The rear half of an LC plug joins the cable's metal post to the front shell, backs the ferrule spring and works the latch. Positions in mm from the shell's nose, heights from the axis.

- Shell: opening 3.05 square at 13.6, 2.94 at 8.55, corners R0.8; side windows 8.7 to 9.6, 1.8 tall. A slit underneath lets its walls spread, most at the bottom. It ends at 13.6, and at 12.1 below height -1.2.
- Spring: 2.55 across, seated at 8.7, 5.6 N when mated. A 1.2 tube slides through it to 14.7; the 1.7 stem around the tube must stop at 8.7.
- Post: 2.6 across from 15, with 2.2 grooves, 0.8 wide, at 16 and 17.5; it leaves at 19.
- Latch arm: 2.3 wide, tip 6.6 high at 13.4 to 13.9; to be pressed down 2.5 at 12.2, and shielded from snagging.
- Neighbouring plugs at 6.25 pitch.
- 50 N pull; finger up to 10 N.
- 320,000 a year.

V-0 polyamide is moulded straight over the post, so its two grooves fill with plastic and carry the pull. The grip is 5.2 mm square, which leaves 1.05 mm to the next plug.

A 2.8 mm spigot enters the shell. Its 1.4 mm passage clears the sliding tube but stops the 1.7 mm stem, and its end seats the spring. Two barbs catch in the windows. They stand 0.5 mm proud at the bottom, where the shell spreads most, and 0.3 mm at the top. They bear at nearly 60 MPa under 50 N plus the spring, so this joint needs testing.

The trigger is a strap 0.43 mm thick, leaning 42°, with a head that hooks over the latch's tip. A relief in front of its foot goes 0.6 mm into the body to lengthen the part that bends. The head is as narrow as the latch arm, 2.3 mm. The mould splits sideways, which leaves trigger and barbs free to draw.

The model, in CadQuery:

```python
"""Rear body."""

from math import cos, radians, sqrt, tan
import cadquery as cq

PLAY = 0.15
FRAME_L = 12.1
ARM_W = 2.3
HOUSING_L, BODY_END, BODY_W, BODY_R, BODY_CONE = 13.6, 19, 5.2, 0.8, 1.5
TRIGGER_W = 3.4
TRIGGER_Z = 18.55
TRIGGER_LEAN = 42
TRIGGER_R = 0.25
STRAP_T, NECK_Y, NARROW_Z = 0.43, 6.6, 17  # the trigger's strap
RELIEF = 0.6
TRIGGER_CROWN = [(14, 7.4), (13, 7.5)]
TRIGGER_HOOK = [(12.5, 6), (12.9, 6.1), (13.3, 6.8), (14, 6.8), (14.5, 6.3)]  # meets the arm behind the port's mouth, and follows it into its slot
WINDOW_Z, WINDOW_L, WINDOW_H, TONGUE_Y = 8.7, 0.9, 1.8, -1.2
ROOM_R = 0.8
SPIGOT, PASSAGE_D = 2.8, 1.4  # front of the rear body
BARB_HIGH, BARB_LOW, BARB_LAND = 0.5, 0.3, 0.3  # a barb falls toward the latch, where the slit housing opens least
SEAT_Z = WINDOW_Z  # the spring bears on the spigot's end, so the barbs stand on its full wall
POST_D = 2.6
POST_Z = 15
POST_END = 23.5
POST_CHAMFER = 0.2
GROOVE_D, GROOVE_W, GROOVES = 2.2, 0.8, (16, 17.5, 20, 21.5)  # two key the plastic and two the aramid


def strap(y, thickness=0):
    """A point on the back of the trigger's strap where it is that thick, or on its front if thickness is negative."""
    lean = radians(TRIGGER_LEAN)
    return TRIGGER_Z - (y - BODY_W / 2) * tan(lean) + thickness / 2 / cos(lean), y


def body_passage():
    return cq.Workplane("XY", origin=(0, 0, SEAT_Z)).circle(PASSAGE_D / 2).extrude(POST_Z - SEAT_Z)


def trigger():
    """A strap that is rounded into the body's top, and a head that hooks over the latch's tip."""
    top = BODY_W / 2
    solid = (
        cq.Workplane("ZY")
        .moveTo(*strap(NECK_Y, STRAP_T))
        .threePointArc(*TRIGGER_CROWN)
        .polyline(
            [*TRIGGER_HOOK, strap(TRIGGER_HOOK[-1][1], -STRAP_T), strap(top, -STRAP_T),
             (POST_Z, top), (POST_Z, 0), (BODY_END, 0), (BODY_END, top), strap(top, STRAP_T)],
            includeCurrent=True,
        )
        .close()
        .extrude(TRIGGER_W / 2, both=True)
        .edges("|X")
        .filter(lambda e: HOUSING_L < e.Center().z < BODY_END - PLAY / 2 and e.Center().y < NECK_Y - PLAY)
        .fillet(TRIGGER_R)
    )
    # the trigger narrows to the width of the latch's arm
    width = (
        cq.Workplane("XZ")
        .polyline([(-ARM_W / 2, FRAME_L), (ARM_W / 2, FRAME_L), (ARM_W / 2, NARROW_Z),
                   (TRIGGER_W / 2, BODY_END), (-TRIGGER_W / 2, BODY_END), (-ARM_W / 2, NARROW_Z)])
        .close()
        .extrude(2 * BODY_W, both=True)
    )
    return solid.intersect(width)


def body_block():
    """The rear body's grip, with a tongue under the housing and its corners turned off toward the boot."""
    corners = sqrt(2) * BODY_W
    envelope = (
        cq.Workplane("XZ")
        .polyline([(0, FRAME_L), (corners / 2, FRAME_L), (corners / 2, BODY_END - BODY_CONE),
                   ((BODY_W + PLAY) / 2, BODY_END), (0, BODY_END)])
        .close()
        .revolve(360, (0, 0), (0, 1))
    )
    housing = (
        cq.Workplane("XY")
        .box(2 * BODY_W, BODY_W, BODY_W, centered=(True, False, False))
        .translate((0, TONGUE_Y - PLAY, HOUSING_L + PLAY - BODY_W))
    )
    return (
        cq.Workplane("XY", origin=(0, 0, FRAME_L + PLAY))
        .rect(BODY_W, BODY_W)
        .extrude(BODY_END - FRAME_L - PLAY)
        .edges("|Z")
        .fillet(BODY_R)
        .intersect(envelope)
        .cut(housing)
    )


def post_outside():
    post = (
        cq.Workplane("XY", origin=(0, 0, POST_Z))
        .circle(POST_D / 2)
        .extrude(POST_END - POST_Z)
        .faces(">Z")
        .edges()
        .chamfer(POST_CHAMFER)
    )
    for z in GROOVES:
        post = post.cut(cq.Workplane("XY", origin=(0, 0, z)).circle(POST_D).circle(GROOVE_D / 2).extrude(GROOVE_W))
    return post


def barb_outline(barb):
    catch = WINDOW_Z + WINDOW_L
    half = [(SPIGOT / 2, WINDOW_Z), (SPIGOT / 2 + barb, catch - BARB_LAND), (SPIGOT / 2 + barb, catch)]
    return half + [(-x, z) for x, z in reversed(half)]


# the relief before the strap's foot
ahead = -STRAP_T - 2 * TRIGGER_R
relief = (
    cq.Workplane("ZY")
    .center(*strap(BODY_W / 2 + TRIGGER_R, ahead))
    .slot2D(2 * RELIEF / cos(radians(TRIGGER_LEAN)) + 2 * TRIGGER_R, 2 * TRIGGER_R, TRIGGER_LEAN - 90)
    .extrude(BODY_W, both=True)
)

spigot = (
    cq.Workplane("XY", origin=(0, 0, SEAT_Z))
    .rect(SPIGOT, SPIGOT)
    .extrude(POST_Z - SEAT_Z)
    .edges("|Z")
    .fillet(ROOM_R - PLAY)
)

barbs = (
    cq.Workplane("XZ", origin=(0, -(WINDOW_H / 2 - PLAY), 0))
    .polyline(barb_outline(BARB_HIGH))
    .close()
    .workplane(offset=-2 * (WINDOW_H / 2 - PLAY))
    .polyline(barb_outline(BARB_LOW))
    .close()
    .loft(ruled=True)
)

result = (
    trigger()
    .union(body_block())
    .cut(relief)
    .union(spigot)
    .union(barbs)
    .cut(body_passage())
    .cut(post_outside())
)
```
